When a robot overruns its ±170° swivel, this block under the turning table strikes a fixed lug and passes the blow, up to 37.5 kN sideways, to one of two rubber buffers while it slides 16 mm either way. It lives in a pocket that spans 126 to 166 mm from the swivel axis, 124 mm long, 32 mm deep below the table and rounded to 4.5 mm in its corners, with a buffer 30 mm wide, 50 long and 25 high at each end; an opening 56 mm wide and 27.3 mm deep leads outward through the pocket's wall, which ends at 179 mm. The lug's inner face lies at 183 mm, is 32 mm wide and reaches 28 mm below the table, the base's wall stands at 190 mm, and 250 blocks are needed a year.

The blow lands about 40 mm outside the middle of the buffers, so the block wants to twist in its pocket. I give it a sole 90 mm long and 5 mm thick that runs under the buffers and is guided by both pocket walls. It still has 17 mm free at each end, but the twist presses its leading corner on the pocket's inner wall. There the corner's 3 mm radius runs into the pocket's 4.5 mm one after 62 - 4.5 - (45 - 3) = 15.5 mm, short of the 16 mm slide. The sole's corners must be rounded to 5 mm instead, which frees the whole 17 mm.

The nose on top is 24 mm wide, which fills the space between the buffers. It narrows to 16 mm at the tip, so that it meets the lug at about 172.5°, past the working range. The tip ends at 188 mm and overlaps the lug by 5 mm over a height of 26.7 mm: 37,500 / 133 = 281 MPa of contact pressure. That is the mean over the whole overlap. The two flats meet 7.5° out of parallel and are still 2.5° out at the end of the slide, so the lug's inner edge bears first and yields, at about 650 MPa, until some 2.2 mm of the overlap carries the load. That leaves a dent of about 0.1 mm, so both pieces must be looked at after a crash. Bending at the buffer's edge is about 360 MPa.

Those figures call for quenched and tempered 42CrMo4, milled from bar. A radius of 3.5 mm eases the step to the tip, and 0.3 mm is left above and below the nose so that it slides freely.

The model, in CadQuery:

```python
"""Stop block. Its tip meets the base's lug 2.5 degrees past either end of the swivel's range; its sole slides in the pocket under the table"""

import cadquery as cq

STOP_POCKET = (126, 166, 32)
STOP_BLOCK = (178, 24)
STOP_TIP = (188, 16)
STOP_SOLE = (90, 5)
STOP_RELIEF = 0.3  # over and under the block's nose


def span(x0, x1, width, z):
    """A rectangle from x0 to x1."""
    return cq.Workplane("XY", origin=((x0 + x1) / 2, 0, z)).rect(x1 - x0, width)


(near, far, deep), (length, t) = STOP_POCKET, STOP_SOLE
height = deep - t - STOP_RELIEF

sole = span(near + 0.1, far - 0.1, length, -deep).extrude(t).edges("|Z").fillet(3)

inner_corners = cq.selectors.BoxSelector(
    (STOP_BLOCK[0] - 0.1, -STOP_TIP[1] / 2 - 0.1, -deep),
    (STOP_BLOCK[0] + 0.1, STOP_TIP[1] / 2 + 0.1, 0),
)
nose = (
    span(near + 0.1, STOP_BLOCK[0], STOP_BLOCK[1], t - deep)
    .extrude(height)
    .union(span(far, STOP_TIP[0], STOP_TIP[1], t - deep).extrude(height))
    .edges("|Z")
    .edges(inner_corners)
    .fillet(3.5)
)

result = sole.union(nose)
```
